- Flat strap on the outer side of a prosthetic socket. It bridges an open stretch between the socket's side panel and the cup below, and carries two small steel fittings.
- Positions run along the strap from a datum midway between its two upper screws.
- Two flat seats in one plane: one 26 mm wide from −18 to +42 mm, the other 22 mm wide from −75 to −51 mm.
- M4 screws at +7.5, −7.5 and −66 mm go into brass inserts, 5 mm across, pressed in flush with the seats.
- On top lie a steel plate, 22 × 40 mm, over the upper two screws, and a lug 21 mm wide at the lowest.
- It isn't counted on for walking loads.
- Worn against clothing, in sweat and rain.
- 2,000 a year.

Both seats lie in one plane, so the strap can be a plain flat piece with no mould and no bending. I cut it by laser from 4 mm acetal sheet, which is tough, takes up little water and slides against cloth.

It is 26 mm wide, as wide as the upper seat, and 121 mm long, from −75 to +46 mm. That covers both seats and the 33 mm open stretch between them. The width also leaves a margin beside both steel fittings.

The three holes are 4.5 mm for M4 screws. The quarter millimetre of play all round takes up small errors between the two seats. The inserts are 5 mm across, so the strap overlaps their rims by a quarter millimetre and holds them down. Holes of 5 mm would miss the rims, and a tightened screw could draw the inserts out of the seats. The steel fittings lie under the screw heads and spread their pressure over the plastic.

The upper corners are rounded to 12 mm and the lower ones to 5 mm, so no sharp corner rubs on clothing. Left square, the edges of the outer face would chafe cloth along the whole strap, so they are rounded by 0.5 mm after cutting.

CAD program (FreeCAD, mm):

```python
"""Strap."""

import FreeCAD as App
import Part
from FreeCAD import Vector

STRAP_WIDTH, STRAP_ENDS, STRAP_THICK = 26, (-75, 46), 4
STRAP_SCREWS = (7.5, -7.5, -66)

half = STRAP_WIDTH / 2
strap = Part.makeBox(STRAP_WIDTH, STRAP_ENDS[1] - STRAP_ENDS[0], STRAP_THICK, Vector(-half, STRAP_ENDS[0], 0))
for end, radius in zip(STRAP_ENDS, (5, 12)):
    corners = [e for e in strap.Edges
               if abs(e.CenterOfMass.y - end) < 0.01 and abs(e.CenterOfMass.z - STRAP_THICK / 2) < 0.01]
    strap = strap.makeFillet(radius, corners)

rim = [e for e in strap.Edges if e.CenterOfMass.z > STRAP_THICK - 0.01]
strap = strap.makeFillet(0.5, rim)  # clothing rubs on the outer face

# narrower than the inserts, so that the strap holds them down
holes = [Part.makeCylinder(2.25, STRAP_THICK + 2, Vector(0, v, -1)) for v in STRAP_SCREWS]
strap = strap.cut(holes)

result = strap
Part.show(result)
```
